M3 x 10 screws brushed off a rail fall between two upright plates. We need the tray that catches them and lets them slide back into a drum without any drive.

x runs along the machine, y from the rail's centreline, z from the bench. The plates face each other at x = 93 and x = 202. The drum's opening is in the second: 28 wide at its sill, z = 133.5, and widening to 90 at z = 183. The rail's underside is at z = 183 all the way. It passes through a slot in the first plate, which at z = 180 is open from y = -12.65 to 7. The rail's post stands in this slot from y = -10.65 to 4.35, with its face at x = 91.

Below the tray are a motor, 37 across, centred at y = -35, z = 125 and reaching to x = 153, and a power supply up to z = 169 between y = 41 and 84. The case's walls are at y = ±88.5. Brackets on the plates offer faces at y = ±84 with M3 threads at x = 103 and 192, z = 252.

Dry room, 400 machines a year.

Gravity is the only drive, so slope decides the shape. The floor can start no higher than just under the rail. It runs from z = 180 to 134, a fall of 46 mm in 108 mm or 23 degrees. Steel starts to slide at 22 degrees if friction is 0.4, so the margin is small and the surface must stay clean.

Two wings at 57 degrees lead everything to the 28 mm spout and pass above the motor and supply. Upright walls continue to z = 260.

I use 1 mm stainless 304, which needs no coating that screws could wear off. It is laser-cut as one blank; the walls are folded first, then the wings. Inside corners have a 2 mm radius.

The ends stay open, 0.35 and 0.7 mm from the plates, too narrow for a 3 mm shank. At the rail's slot there is no plate, and the floor ends 2.7 mm from the post: that still stops a shank, but only just, and only while the tray sits as drawn. M3 screws have 0.5 mm of play each way in its 4 mm holes, and if it slides 0.35 mm down to the drum's plate, the gap at the post grows to 3.05 mm and a shank can get in. So the tray must be pushed toward the first plate while its screws are tightened: this leaves 2.2 mm at the post, and 0.2 and 0.85 mm at the plates. The floor ends 0.5 mm above the sill, so no screw catches there. The 4 mm holes for M3 screws absorb folding errors.

CAD program (FreeCAD, mm):

```python
"""Return tray."""

import FreeCAD as App
import Part
from FreeCAD import Vector

CLEAR = {3: 3.4, 4: 4.5, 5: 5.5}
WIDTH = 180
SKIN = 1.5
INNER = WIDTH / 2 - SKIN
PLATE_T = 8
RAIL_BULKHEAD_X = 85
DRUM_BULKHEAD_X = 202
TROUGH_T, TROUGH_R, TROUGH_GAP = 1, 2, 0.7
SPOUT_HALF, SPOUT_Z = 14, 134
TRAY_HALF, TRAY_KNEE, TRAY_TOP, TRAY_HIGH = 84, 241, 260, 180
ANGLE_HOLES = (10, 11)
TRAY_ANGLE_Z = (252,)
PY = Vector(0, 1, 0)


def bend_centre(corner, n1, n2):
    """A point on the axis of the bend between two sheets with these inward normals."""
    return corner + (n1 + n2) * (TROUGH_R / (1 + n1.dot(n2)))


def at_x(point, way, x):
    """Where the line through the point reaches x."""
    return point + way * ((x - point.x) / way.x)


def trough(spout_x, high_x, high_z, half, knee, top):
    """Sheet folded to a floor that falls toward the drum, two sloping wings and two upright walls."""
    apex = SPOUT_Z - SPOUT_HALF * (knee - SPOUT_Z) / (half - SPOUT_HALF)
    inner_r, outer_r = TROUGH_R, TROUGH_R + TROUGH_T

    # Inward normals of the sheets on the +y side
    floor_n = Vector(high_z - SPOUT_Z, 0, spout_x - high_x).normalize()
    wing_n = Vector(0, apex - knee, half).normalize()
    wall_n = Vector(0, -1, 0)

    # Upright wall and its bend, drawn at the high end
    k = bend_centre(Vector(high_x, half, knee), wall_n, wing_n)
    middle = (wall_n + wing_n).normalize()
    wall_in, wall_out = k - wall_n * inner_r, k - wall_n * outer_r
    wing_in, wing_out = k - wing_n * inner_r, k - wing_n * outer_r
    top_in = Vector(high_x, half, top)
    top_out = Vector(high_x, half + TROUGH_T, top)
    profile = Part.Wire([
        Part.makeLine(top_in, wall_in),
        Part.Arc(wall_in, k - middle * inner_r, wing_in).toShape(),
        Part.makeLine(wing_in, wing_out),
        Part.Arc(wing_out, k - middle * outer_r, wall_out).toShape(),
        Part.makeLine(wall_out, top_out),
        Part.makeLine(top_out, top_in),
    ])
    length = Vector(spout_x - high_x, 0, 0)
    wall = Part.Face(profile).extrude(length)

    # Sloping wing, between its two bends
    axis = floor_n.cross(wing_n).normalize()
    c = bend_centre(Vector(spout_x, SPOUT_HALF, SPOUT_Z), floor_n, wing_n)
    low = c - wing_n * inner_r
    corners = [at_x(low, axis, spout_x), at_x(low, axis, high_x), wing_in, wing_in + length]
    wing = Part.Face(Part.makePolygon(corners + corners[:1])).extrude(wing_n * -TROUGH_T)

    # Bend between floor and wing, its ends square to the sheet all the way round
    angle = App.Rotation(floor_n, wing_n).Angle * 180 / 3.141592653589793
    run = axis * ((high_x - spout_x) / axis.x)
    before, after = axis * 5, run - axis * 5
    section = [
        c - floor_n * inner_r + before,
        c - floor_n * outer_r + before,
        c - floor_n * outer_r + after,
        c - floor_n * inner_r + after,
    ]
    bend = Part.Face(Part.makePolygon(section + section[:1])).revolve(c, axis, angle)
    steps = 12
    rims = []
    for r in (inner_r - TROUGH_T, outer_r + TROUGH_T):
        points = []
        for i in range(-1, steps + 2):
            out = App.Rotation(axis, angle * i / steps).multVec(floor_n * -1)
            end = at_x(c + out * inner_r, axis, spout_x)
            points.append(end + out * (r - inner_r))
        curve = Part.BSplineCurve()
        curve.interpolate(Points=points, Parameters=[float(i) for i in range(len(points))])
        rims.append(curve.toShape())
    bend = bend.common(Part.makeRuledSurface(rims[0], rims[1]).extrude(run))

    # Floor, between the bends
    edge = c - floor_n * inner_r
    a, b = at_x(edge, axis, spout_x), at_x(edge, axis, high_x)
    corners = [a, b, Vector(b.x, -b.y, b.z), Vector(a.x, -a.y, a.z)]
    floor = Part.Face(Part.makePolygon(corners + corners[:1])).extrude(floor_n * -TROUGH_T)

    side = [bend, wing, wall]
    other_side = [s.mirror(Vector(0, 0, 0), PY) for s in side]
    return floor.multiFuse(side + other_side).removeSplitter()


TRAY_X = (RAIL_BULKHEAD_X + PLATE_T, DRUM_BULKHEAD_X)

tray = trough(TRAY_X[1] - TROUGH_GAP / 2, TRAY_X[0] + TROUGH_GAP, TRAY_HIGH, TRAY_HALF, TRAY_KNEE, TRAY_TOP)
for x in (TRAY_X[0] + ANGLE_HOLES[0], TRAY_X[1] - ANGLE_HOLES[0]):
    tray = tray.cut(Part.makeCylinder((CLEAR[3] + 0.6) / 2, 2 * INNER, Vector(x, -INNER, TRAY_ANGLE_Z[0]), PY))

result = tray
Part.show(result)
```
